Cover for one levelling foot of a robot track, 3,300 a year. It keeps spatter and dust off the foot's thread and the floor anchors, and has to come off whenever the track is levelled.

Distances are from the track's centreline, heights from the floor.
- The foot hangs from the end of a steel plate 230 wide and 12 thick. The plate's underside is 20 high, and it ends 518 out. Its left edge, seen from outside, has an M5 thread 12 deep, 489 out and 26 high.
- Foot and anchors fill the space from 422 to 502 out, up to 80 high.
- Behind them stands the track's side cover, its face 407 out and its lower edge 74 high.
- The housing may reach 600 out.
- People will step on it: allow 800 N.
- The floor is uneven by a millimetre or two.

It is one piece of 2 mm DC01, laser-cut and bent, then powder-coated; at this number I want no welding. Two bends form front, slope and top, and two more turn the cheeks back from the front's edges.

The front stands 525 out and clears the plate's end. The top, 175 high, runs back to 1 mm from the side cover and so closes the gap under that cover's edge. The upper front corner is sloped off, 50 mm back and 46 mm down.

The cheeks are 231 apart inside, 1 mm more than the supporting plate's width. At 230 there would be no play, and the powder, about 0.08 mm on each face, would take another 0.16 mm, so the housing would bind on the plate. At 231 the powder leaves 0.84 mm for the plate's own paint and for the tolerances of cutting and bending; the screw draws its cheek against the plate. They end 0.4 mm under the top, so a step on it comes to rest on them. The lower edge stays 2 mm off the floor, and a heavy step brings the cheek without a screw down onto it. A single M5 screw, through one cheek into the plate's edge, holds the housing, so it comes off quickly.

The model, in CadQuery:

```python
"""Foot housing. In its own frame X runs along the track, Y from the front's outer face (525 from the track's centreline) toward the track, and Z up from the floor.
In the station's frame, which places it, Y starts at the track's centreline."""

import math
import cadquery as cq

SHEET_GAP = 0.4  # between two flanges at a corner
CLEAR = {5: 5.5}

SLEEPER_Z = 20
SLEEPER_T = 12
SLEEPER_W = 230
HOUSING_PLAY = 1  # between the cheeks and the plate, before paint; the screw draws its cheek against the plate, so the housing stands half of this off the plate's middle
HOUSING_T, HOUSING_DEEP, HOUSING_H, HOUSING_KNEE = 2, 117, 175, (50, 129)

half, t, (back, knee) = (SLEEPER_W + HOUSING_PLAY) / 2 + HOUSING_T, HOUSING_T, HOUSING_KNEE
slope, low = (HOUSING_H - knee) / back, knee - 6

# front, slope and top: one sheet with two bends
drop = t * math.hypot(1, slope)  # the sloping sheet's thickness, measured upright
inner_low = (t, knee + slope * t - drop)
inner_high = ((HOUSING_H - t - knee + drop) / slope, HOUSING_H - t)
near = cq.selectors.NearestToPointSelector
housing = (
    cq.Workplane("YZ")
    .polyline([
        (HOUSING_DEEP, HOUSING_H), (back, HOUSING_H), (0, knee), (0, 2),
        (t, 2), inner_low, inner_high, (HOUSING_DEEP, HOUSING_H - t),
    ])
    .close()
    .extrude(half, both=True)
    .edges(near((0, 0, knee)) + near((0, back, HOUSING_H)))
    .fillet(2 * t)
    .edges(near((0, *inner_low)) + near((0, *inner_high)))
    .fillet(t)
)

# relief at the corner between front, slope and cheek
relief = (
    cq.Workplane("YZ", origin=(half - 2 * t - 1, 0, 0))
    .polyline([
        (-5, 0), (14, 0),
        (6 + 5 * slope, knee + 6 * slope - 5),
        (6 - 5 * slope, knee + 6 * slope + 5),
        (-5, knee),
    ])
    .close()
    .extrude(2 * t + 1)
)

# bend from the front into the cheek
bend = (
    cq.Workplane("XY", origin=(0, 0, 2))
    .moveTo(half - 3 * t, 0)
    .lineTo(half - 2 * t, 0)
    .tangentArcPoint((half, 2 * t), relative=False)
    .lineTo(half, 3 * t)
    .lineTo(half - t, 3 * t)
    .lineTo(half - t, 2 * t)
    .tangentArcPoint((half - 2 * t, t), relative=False)
    .lineTo(half - 3 * t, t)
    .close()
    .extrude(low - 2)
)

side = (
    cq.Workplane("YZ", origin=(half - t, 0, 0))
    .polyline([
        (2 * t, 2), (HOUSING_DEEP, 2),
        (HOUSING_DEEP, HOUSING_H - t - SHEET_GAP),
        (back + 2, HOUSING_H - t - SHEET_GAP),
        (14, knee + 14 * slope - 4), (14, low), (2 * t, low),
    ])
    .close()
    .extrude(t)
)
cheek = bend.union(side)

housing = (
    housing.cut(relief)
    .cut(relief.mirror("YZ"))
    .union(cheek)
    .union(cheek.mirror("YZ"))
)

# clearance for the screw that holds the housing to the sleeper plate
screw_hole = (
    cq.Workplane("YZ", origin=(-half, 36, SLEEPER_Z + SLEEPER_T / 2))
    .circle(CLEAR[5] / 2)
    .extrude(t)
)

result = housing.cut(screw_hole)
```
